The vertical axis of a soldering machine needs a housing round its front and sides. It keeps splashes out and fingers away from belt and screw.

Depth is measured forward from the rear face of the axis's back plate, height from that plate's lower edge. The plate is 103.95 mm wide, 8 mm thick and 314 mm high, with M3 threads in its side edges at depth 4, heights 27 and 297. A fixed foot at the bottom is 102.95 mm wide and reaches to depth 153, with front corners of 12 mm radius. Inside, a turning finger sweeps to depth 151.5, and the motor reaches up to 314.5. A separate 1.5 mm lid will close the top, above the motor.

The hot iron is drawn out upward in front, so stay within depth 160. No load but knocks. The housing must come off forward for service. 300 a year.

To come off forward, the housing must be a U open at the rear. One sheet of 1.5 mm DC01, laser-cut and rolled at two corners, gives that without a seam at the front.

It is 107.5 mm wide outside and 104.5 mm inside, 0.55 mm more than the back plate, which is to locate it. About 0.08 mm of powder on each inner face leaves 104.34 mm, so the coated housing has 0.39 mm of play, which also allows for the bending tolerance. With 104 mm inside, it would be too tight once coated: 103.84 mm, 0.11 mm less than the plate, and the welded lid keeps the sides from springing apart at the top. The lid's designer is asked to make the lid 104.5 mm wide, to fill the housing. The housing is 155 mm deep: the inner front face is at 153.5, 2 mm clear of the turning finger and 0.5 mm clear of the foot. The iron still has room to pass.

The inner corner radius is 12 mm, to follow the foot; it also leaves no sharp corner near the operator. At 317 mm high, the sides reach past the motor and leave room for the lid, which is welded in before coating.

Four M3 screws through the sides, at heights 27 and 297, hold it. Powder coating resists flux and wipes clean.

The part in CadQuery (millimetres):

```python
"""Z cover: x from the back plate's middle, depth along -y from its rear face, z = 0 at 7 above its lower edge."""

import cadquery as cq

CLEAR = {3: 3.4, 4: 4.5, 5: 5.5, 6: 6.6}
PANEL_T = 1.5  # sheet thickness
Z_COVER_W, Z_COVER_D, Z_COVER_Z0, Z_COVER_Z1, Z_COVER_R = 107.5, 155, -7, 310, 12  # inside 0.55 wider than the back plate, for powder and bending
BACK_T = 8
Z_COVER_SCREW_ZS = (20, 290)

height = Z_COVER_Z1 - Z_COVER_Z0

inside = (
    cq.Workplane("XY", origin=(0, PANEL_T - Z_COVER_D, Z_COVER_Z0))
    .box(Z_COVER_W - 2 * PANEL_T, Z_COVER_D - PANEL_T, height, centered=(True, False, False))
    .edges("|Z and <Y")
    .fillet(Z_COVER_R)
)

screw_holes = (
    cq.Workplane("YZ")
    .pushPoints([(-BACK_T / 2, z) for z in Z_COVER_SCREW_ZS])
    .circle(CLEAR[3] / 2)
    .extrude(Z_COVER_W, both=True)
)

cover = (
    cq.Workplane("XY", origin=(0, -Z_COVER_D, Z_COVER_Z0))
    .box(Z_COVER_W, Z_COVER_D, height, centered=(True, False, False))
    .edges("|Z and <Y")
    .fillet(Z_COVER_R + PANEL_T)
    .cut(inside)
    .cut(screw_holes)
)

result = cover
```
